Small gearmotors in a robot hand each drive a lead screw that lies beside them. This is the gear on the motor's shaft.

Distances in mm from the free end of the shaft.

- Shaft: 2 mm round, with a flat 0.75 from its axis over the last 4 mm. The gearhead must not be loaded by pressing.
- Mating gear: brass, module 0.4, 22 teeth, 20°, 2 wide, from 0.35 to 2.35, at 8.8 centres. Ratio 1:1.
- Room: 10.2 in diameter from -0.3 to 2.7, then a 4 mm bore.
- Torque up to 30 mN·m, both directions, at up to 2,300 rpm.
- Greased, closed gear case.
- Five per hand; 15,000 a year.

Ratio and centres settle the teeth: module 0.4 and 22 of them. At 30 mN·m the tooth force is 30 / 4.4 = 6.8 N, about 26 MPa at the root, so free-cutting 303 stainless needs no hardening. The blank is turned, broached and hobbed.

The toothed part is 2.4 mm wide. It covers the whole 2 mm of the mating gear, with 0.35 mm to spare at the shaft's free end and 0.05 mm at the other. The teeth are thinned slightly for backlash.

A hub of 3.6 mm carries on to 4 mm from the shaft's end, inside the 4 mm bore. It uses the whole length of the flat for the torque, and it stops where the flat ends, which sets the pinion's position without a gauge. The bore is 2.03 mm with a matching flat. It slides on and is held by retaining compound, so no press force reaches the gearhead.

The model, in build123d:

```python
"""Motor pinion. Its hub stops on the end of the shaft's flat."""

import math
from build123d import *

GEAR_MODULE = 0.4
GEAR_TEETH = 22
PINION_W = 2.4
PINION_HUB = 3.6
BACKLASH = 0.04
SHAFT_D = 2
SHAFT_FLAT = 0.75
SHAFT_FLAT_L = 4
LOW = (Align.CENTER, Align.CENTER, Align.MIN)
CUT = Mode.SUBTRACT


def polar(r, angle):
    return r * math.cos(math.radians(angle)), r * math.sin(math.radians(angle))


UP = (0, 0, 1)


def gear_outline(module, teeth):
    """Involute teeth, 20 degrees, one of them on +x."""
    pitch = module * teeth / 2
    base, root, tip = pitch * math.cos(math.radians(20)), pitch - 1.25 * module, pitch + module

    def half_angle(r):
        roll = [math.acos(base / max(v, base)) for v in (pitch, r)]
        return 90 / teeth + math.degrees(math.tan(roll[0]) - roll[0] - math.tan(roll[1]) + roll[1] - BACKLASH / 2 / pitch)

    with BuildSketch() as outline:
        with BuildLine():
            for k in range(teeth):
                a = 360 * k / teeth
                for s in (-1, 1):
                    ThreePointArc(*[polar(r, a + s * half_angle(r)) for r in (base, pitch, tip)])
                    Line(*[polar(r, a + s * half_angle(r)) for r in (root, base)])
                Line(polar(tip, a - half_angle(tip)), polar(tip, a + half_angle(tip)))
                Line(polar(root, a + half_angle(root)), polar(root, a + 360 / teeth - half_angle(root)))
        make_face()
    return outline.sketch


def flatted(d, flat):
    """A round with one flat, toward +y."""
    with BuildSketch() as outline:
        Circle(d / 2)
        with Locations((0, flat + d / 2)):
            Rectangle(d, d, mode=CUT)
    return outline.sketch


PINION_BORE = (SHAFT_D + 0.03, SHAFT_FLAT + 0.02)

with BuildPart() as pinion:
    extrude(gear_outline(GEAR_MODULE, GEAR_TEETH), amount=PINION_W, dir=UP)
    Cylinder(PINION_HUB / 2, SHAFT_FLAT_L, align=LOW)
    extrude(flatted(*PINION_BORE), amount=SHAFT_FLAT_L, mode=CUT)

result = pinion.part
```
